- Holds the feed screw and guide rod that draw a probe along in a roughness tester; 1,500 a year.
- Datum: front end face x = 0, guide rod y = 0, mounting seat z = 0 (mm).
- A sliding block, 8 long, y -14 to 5, z 3 to 17, needs 20 of travel between hard stops.
- Rod at z 7, in two bushes 4 x 7 x 5.
- Screw at y -9, z 7: bush 3 x 6 x 5 in front, 5 x 8 x 5 behind. A clip on the screw in front and its collar behind bear on these two bushes, pressed in flush with the outer end faces, so the distance between the faces sets its end play.
- Dowel 3 x 40 at y -11.5, z 14, parallel to the rod; it stops the block rolling.
- A limit switch above each end of the travel, each on two M2 screws 6.5 apart, at x 3 and 35, y -5.75 and 0.75.
- Seat screws: countersunk M3 at x 10 and 28, y -10.
- Thrust 2 N running, up to 15 N against a stop.

Two walls joined by a floor are a U, so I saw the frame from a U profile in 6063 and spend the machining on what matters: the end faces and the bores.

The walls are 5 mm thick, the length of a bush. Between them are 28 mm, which is the 8 mm block plus its 20 mm of travel, so the walls themselves are the hard stops. The length is therefore 38 mm, and both ends are milled, since they set the screw's end play.

The rod's 7 mm seats are reamed in one pass through both walls. Bored separately, they could make the rod bind. The dowel's holes are 2.98 mm for a press fit.

The floor is 2.5 mm thick and clears the block by 0.5 mm. The walls are 17.5 mm high, just above the block, and carry the switches on their tops.

CAD program (OpenSCAD, mm):

```openscad
// Frame.

$fn = 96;

DECK_Z = 14;
AXIS_Z = 21;
SCREW_Y = -9;
PRESS = 0.02;
STROKE = 20;
SADDLE = [8, 19, 14];
SADDLE_Y = SCREW_Y / 2;
DOWEL_D = 3;
DOWEL_Y = -11.5;
DOWEL_Z = 7;
FRAME_W = 20;
FRAME_H = 17.5;
FRAME_WALL = 5;
FRAME_FLOOR = 2.5;
FRAME_L = 2 * FRAME_WALL + SADDLE[0] + STROKE;
BORE_Z = AXIS_Z - DECK_Z;
FRAME_SCREWS = [for (x = [10, FRAME_L - 10]) [x, -10]];
LIMIT_XS = [3, FRAME_L - 3];
LIMIT_PITCH = 6.5;
LIMIT_THREAD = 4.8;
PLUNGER_Y = -2;
LIMIT_SCREWS = [for (x = LIMIT_XS, side = [-1, 1]) [x, SADDLE_Y - PLUNGER_Y + side * LIMIT_PITCH / 2]];
ROD_D = 4;
BUSH_WALL = 1.5;
JOURNAL_D = 3;
REAR_JOURNAL_D = 5;
PITCH = 0.4;  // M2, ISO 261 coarse
FLOOR_FILLET = 0.4;
SCREW_R = 1.7;
SCREW_HEAD_R = 3.4;
eps = 0.01;

// A bore along X that opens both ends of its length.
module bore(x, y, z, d, length) {
    translate([x - eps, y, z])
        rotate([0, 90, 0])
            cylinder(d = d, h = length + 2 * eps);
}

// A blind hole down from the origin.
module hole(d, depth) {
    translate([0, 0, -depth])
        cylinder(d = d, h = depth + eps);
}

// Blind thread, with the core hole three pitches deeper.
module tapped(d, pitch, depth) {
    hole(d, depth);
    hole(d - pitch, depth + 3 * pitch);
}

// Through hole with a 90 degree countersink, down from the origin.
module countersunk(r, head_r, depth) {
    translate([0, 0, -depth - eps])
        cylinder(r = r, h = depth + 2 * eps);
    translate([0, 0, -(head_r - r)])
        cylinder(r1 = r, r2 = head_r + eps, h = head_r - r + eps);
}

module profile() {
    difference() {
        square([FRAME_L, FRAME_H]);
        translate([FRAME_WALL, FRAME_FLOOR])
            offset(r = FLOOR_FILLET) offset(delta = -FLOOR_FILLET)
                square([FRAME_L - 2 * FRAME_WALL, FRAME_H]);
    }
}

module frame() {
    difference() {
        translate([0, SADDLE_Y + FRAME_W / 2, 0])
            rotate([90, 0, 0])
                linear_extrude(FRAME_W)
                    profile();
        bore(0, 0, BORE_Z, ROD_D + 2 * BUSH_WALL, FRAME_L);
        bore(0, DOWEL_Y, BORE_Z + DOWEL_Z, DOWEL_D - PRESS, FRAME_L);
        bore(FRAME_L - FRAME_WALL, SCREW_Y, BORE_Z, REAR_JOURNAL_D + 2 * BUSH_WALL, FRAME_WALL);
        bore(0, SCREW_Y, BORE_Z, JOURNAL_D + 2 * BUSH_WALL, FRAME_WALL);
        for (p = LIMIT_SCREWS)
            translate([p[0], p[1], FRAME_H])
                tapped(2, PITCH, LIMIT_THREAD);
        for (p = FRAME_SCREWS)
            translate([p[0], p[1], FRAME_FLOOR])
                countersunk(SCREW_R, SCREW_HEAD_R, FRAME_FLOOR);
    }
}

frame();
```
